- In a relay socket for DIN rail, this part links one load wire to the relay's normally open pin and to a bridge strip.
- Millimetres: x from rail centre, y from rail back, z rearward from mid-plane. Room: z 0.6 to 6.2, up to y 69.2; above y 62.2, z starts at 2.45.
- Wire, up to 2.1 thick: from x/y −32.4/39.3, z 3.75, 45° down towards +x; stopped 17.5 deep.
- Clamp spring: presses the wire down 14 deep, estimated 13 N; foot pushes up 3.4 above the wire's axis, 15 to 16.5 deep.
- Relay pin, 0.5 thick: x −9.3, z 3.75, tip y 66.7, pressed towards +x by a bronze leaf mounted here.
- Bridge strip, 0.8 thick: 1 mm slot rising 15° outward from −21.9/23; 3 mm to side face z 7.
- Common's clamp fills the depth out to x −10 at y 50: keep 3 mm away. Its bar crosses level at y 53.3 and climbs at x −3.7, up to y 58.1 under a sheet reaching z 3.6.
- 250 V AC, 6 A continuous, −40 to 60 °C; 300,000 yearly.

The route decides this part: its pin lies almost straight above common's clamp. A bar rising directly at x −8.7 would pass that clamp at 0.9 mm. It therefore climbs at x −6, with 3.6 mm of air, and jogs back to its pin above the crossing.

- Stamping from 0.8 mm C260 brass, then bending, gives bar, clamp and bridge leaf in one piece. It is tinned after the pin leaf is welded on.
- The bar is 5.4 mm wide on edge. At the crossing only its outer 2.4 mm remains, from z 3.65, just clear of the sheet. That section carries 6 / (2.4 × 0.8) = 3.1 A/mm².
- The pin end is 2.4 mm wide, centred on z 3.75, so it clears the wall at z 2.45 by 0.1 mm. Its tip leans back 0.3 mm as a lead-in.
- The clamp is a C that takes the spring's push on its floor and the foot's reaction under its roof. The bend at the floor's front edge guides the wire up onto it.
- The bridge leaf stops at z 4.0, 3 mm from the side face.

The part in CadQuery (millimetres):

```python
"""Rear normally open conductor. The finished part lies at negative z: here z runs forward from the mid-plane."""

import math
import cadquery as cq

HALF = 7  # half the width
BAY_X0 = -11.2
BAY_X1 = 18.2
FLOOR = 70.2
ROW = 3.75
PIN_NO = -9.3
TIER_MID, TIER_REACH, TIER_TOP, TIER_STEP, TIER_PITCH = 4.2, 29.2, 63.5, 7.1, 20.5
NO = cq.Location((TIER_MID - TIER_REACH - TIER_STEP, TIER_TOP - TIER_PITCH, 0))
CLAMP = cq.Location((0, -3.4, 0), (0, 0, 1), -45)
STRIP_T, STRIP_R, STRIP_IN, STRIP_OUT = 0.8, 0.8, 0.65, 6.05
FACE_Y, WIRE_STOP, ROOF_Y, HEEL_X = -1.85, 17.9, 3.4, 15.85
CAGE = [(17.5, -4.5), (16.45, -5.55), (10.5, -5.55), (10.5, FACE_Y), (WIRE_STOP, FACE_Y), (WIRE_STOP, ROOF_Y)]  # bridge leaf, contact face, wire stop
LEAF_ZONE, LEAF_IN, LEAF_OUT, CAGE_ZONE, CAGE_OUT = (9, -7, 19, -3.9), 1.7, 4, (9, -7, 19, 1.3), 5.3  # the leaf ends 3 from the side face, the clamp's floor 1.7
NO_BAR = PIN_NO + STRIP_T / 2 + 0.2  # lies beside its pin
NO_RISE = 15
LANE_X, JOG = -6, (54.8, 58)  # normally open passes common in this lane
NO_NECK = (-10, 49.3, -4, 58.6)
NECK_W = 2.4
SOCKET_ZONE, SOCKET_W, SOCKET_LIP = (BAY_X0, 62.1, BAY_X1, FLOOR), 2.4, [(0, 68), (0.3, 69)]  # narrowed to the pin's row
SOCKET = [(SOCKET_ZONE, 0, ROW - SOCKET_W / 2), (SOCKET_ZONE, ROW + SOCKET_W / 2, HALF)]


def at(frame, points):
    """Points of a tier, clamp or slot in the side view."""
    return [(frame * cq.Location((x, y, 0))).toTuple()[0][:2] for x, y in points]


def box(x0, y0, x1, y1):
    return [(x0, y0), (x1, y0), (x1, y1), (x0, y1)]


def band(path, width, radius=STRIP_R + STRIP_T / 2):
    """The section of a bent strip along its middle line."""
    points = [cq.Vector(x, y, 0) for x, y in path]
    headings = [(b - a).normalized() for a, b in zip(points, points[1:])]

    # Points of the middle line with their headings: the ends, and three on each bend
    stations = [(points[0], headings[0])]
    for p, u, v in zip(points[1:-1], headings, headings[1:]):
        half_turn = u.getAngle(v) / 2
        setback = radius * math.tan(half_turn)
        crown = p + (v - u).normalized() * (radius / math.cos(half_turn) - radius)
        stations += [(p - u * setback, u), (crown, (u + v).normalized()), (p + v * setback, v)]
    stations.append((points[-1], headings[-1]))

    left = [(p.x - d.y * width / 2, p.y + d.x * width / 2) for p, d in stations]
    right = [(p.x + d.y * width / 2, p.y - d.x * width / 2) for p, d in reversed(stations)]

    section = cq.Workplane("XY", origin=(0, 0, STRIP_IN)).moveTo(*right[-1])
    for side in (left, right):
        section = section.lineTo(*side[0])
        for i in range(1, len(side) - 1, 3):
            section = section.lineTo(*side[i]).threePointArc(side[i + 1], side[i + 2])
        section = section.lineTo(*side[-1])
    return section.close()


def prism(points, z0, z1):
    return cq.Workplane("XY", origin=(0, 0, z0)).polyline(points).close().extrude(z1 - z0)


def heel(heading):
    """The corner at which a conductor leaves its roof, to run on at this angle in the side view."""
    return HEEL_X - (STRIP_R + STRIP_T / 2) * math.tan(math.radians(135 - heading) / 2), ROOF_Y


def load_path(tier, heading, *upward):
    """Round the clamp, along the heading to the first upright, and up to the pin."""
    path = at(tier * CLAMP, [*CAGE, heel(heading)])
    (x, y), lane = path[-1], upward[0][0]
    return [*path, (lane, y + (lane - x) * math.tan(math.radians(heading))), *upward]


NO_PATH = load_path(NO, NO_RISE, (LANE_X, JOG[0]), (NO_BAR, JOG[1]), *[(NO_BAR + x, y) for x, y in SOCKET_LIP])


def conductor(path, frame, *trims):
    """A bar that is set back at its clamp and bridge leaf, and wherever `trims` say."""
    bar = band(path, STRIP_T).extrude(STRIP_OUT - STRIP_IN)
    for zone, z0, z1 in ((CAGE_ZONE, CAGE_OUT, HALF), (LEAF_ZONE, LEAF_OUT, HALF), (LEAF_ZONE, 0, LEAF_IN)):
        bar = bar.cut(prism(at(frame, box(*zone)), z0, z1))
    for zone, z0, z1 in trims:
        bar = bar.cut(prism(box(*zone), z0, z1))
    return bar


def make_open_conductor():
    return conductor(NO_PATH, NO * CLAMP, *SOCKET, (NO_NECK, 0, STRIP_OUT - NECK_W))


result = make_open_conductor().mirror("XY")
```
